All electronics of a vehicle's control cabinet should lift out as one unit. Design their carrier. Datum: y from the cabinet's middle, z from the road, in mm.
- It lies against a flat sheet-steel wall with M6 nuts at y ± 630, z 140 and 320. The wall is the main way out for heat.
- Four servo drives, centred at y ± 350 and ± 510, z 270; each has M5 screws at (-67, -80) and (67, 80) from its centre and loses up to 90 W
- Mounting rail: M5 at y -230, 0 and 230, z 370
- Busbar block: M5 at y 20 and 200, z 210
- Circuit board: M3 at y -224, -150 and -76, z 166 and 254
- Free wall: y ± 760, z 105 to 430
- The units weigh 13 kg. Nothing behind the carrier can be reached.
- 40 a year.

Up to 360 W has to leave through the wall, so the carrier is a heat spreader first. Aluminium 5052 conducts more than twice as well as mild steel and stays light: 1,300 x 310 x 8 mm weighs under 9 kg, so plate and units can be lifted out together.

It is left bare and flat, because paint would hinder heat on both faces. The full 0.4 m² lies against the wall.

Since nobody can reach behind it, every unit screws into the plate. At 8 mm an M5 thread is 1.6 diameters long, enough in aluminium. There are thirteen M5 and six M3 threads, drilled and tapped in a jig after laser cutting, since a laser cuts no clean 2.5 mm hole through 8 mm. Four 6.6 mm holes take the wall screws, 20 mm in from the ends, where a key reaches them beside the outer drives.

The model, in build123d:

```python
"""Drive plate. It carries the controls, and spreads the servo drives' heat into the cabinet wall and the frame.

Drawn lying down: x is the brief's y, y is the brief's z, and the face at z = 0 goes against the wall."""

from build123d import *

BOTH = (1, -1)


def corners(x, y):
    return [(x, y), (-x, y), (-x, -y), (x, -y)]


CLEAR = {3: 3.4, 4: 4.5, 5: 5.5, 6: 6.6, 8: 9, 10: 11, 12: 13.5, 16: 17.5, 20: 22}  # ISO 273 medium
MODULE_Y = 430
PANEL, PANEL_Z = (1300, 310, 8), 275
PANEL_SCREWS = [(y, z) for y in (-630, 630) for z in (140, 320)]
DRIVE_APART = 160
DRIVE_Z = 270
DRIVE_Y = sorted(s * MODULE_Y + k * DRIVE_APART / 2 for s in BOTH for k in BOTH)
DRIVE_SCREWS = [(-67, -80), (67, 80)]
DIN_Z = 370
DIN_SCREWS = (-230, 0, 230)
BOARD_AT = (-150, 210)
BOARD_HOLES = [*corners(74, 44), (0, 44), (0, -44)]
BUSBAR_AT = (110, 210)
BUSBAR_SCREWS = (-90, 90)


def moved(points, by):
    return [(x + by[0], y + by[1]) for x, y in points]


PANEL_TAPS = {5: [p for y in DRIVE_Y for p in moved(DRIVE_SCREWS, (y, DRIVE_Z))] + [(y, DIN_Z) for y in DIN_SCREWS] + [(BUSBAR_AT[0] + y, BUSBAR_AT[1]) for y in BUSBAR_SCREWS],
              3: moved(BOARD_HOLES, BOARD_AT)}


def outline(points, radius=0):
    with BuildSketch(mode=Mode.PRIVATE) as sketch:
        with BuildLine():
            Polyline(*points, close=True)
        make_face()
        if radius:
            fillet(sketch.vertices(), radius)
    return sketch.sketch if sketch.sketch.face().normal_at().Z > 0 else Sketch([-sketch.sketch.face()])


def span(x0, x1, y0, y1, radius=0):
    return outline([(x0, y0), (x1, y0), (x1, y1), (x0, y1)], radius)


def oblong(size, at=(0, 0), radius=0):
    return span(at[0] - size[0] / 2, at[0] + size[0] / 2, at[1] - size[1] / 2, at[1] + size[1] / 2, radius)


def holes(points, diameter, z0, z1):
    add([Solid.make_cylinder(diameter / 2, z1 - z0, Plane((x, y, z0))) for x, y in points], mode=Mode.SUBTRACT)


def block(sketch, z0, z1):
    extrude(Pos(0, 0, z0) * sketch, z1 - z0, dir=(0, 0, 1))


with BuildPart() as piece:
    block(oblong(PANEL, (0, PANEL_Z), 8), 0, PANEL[2])
    holes(PANEL_SCREWS, CLEAR[6], 0, PANEL[2])
    for size, points in PANEL_TAPS.items():
        holes(points, size, 0, PANEL[2])

result = piece.part
```
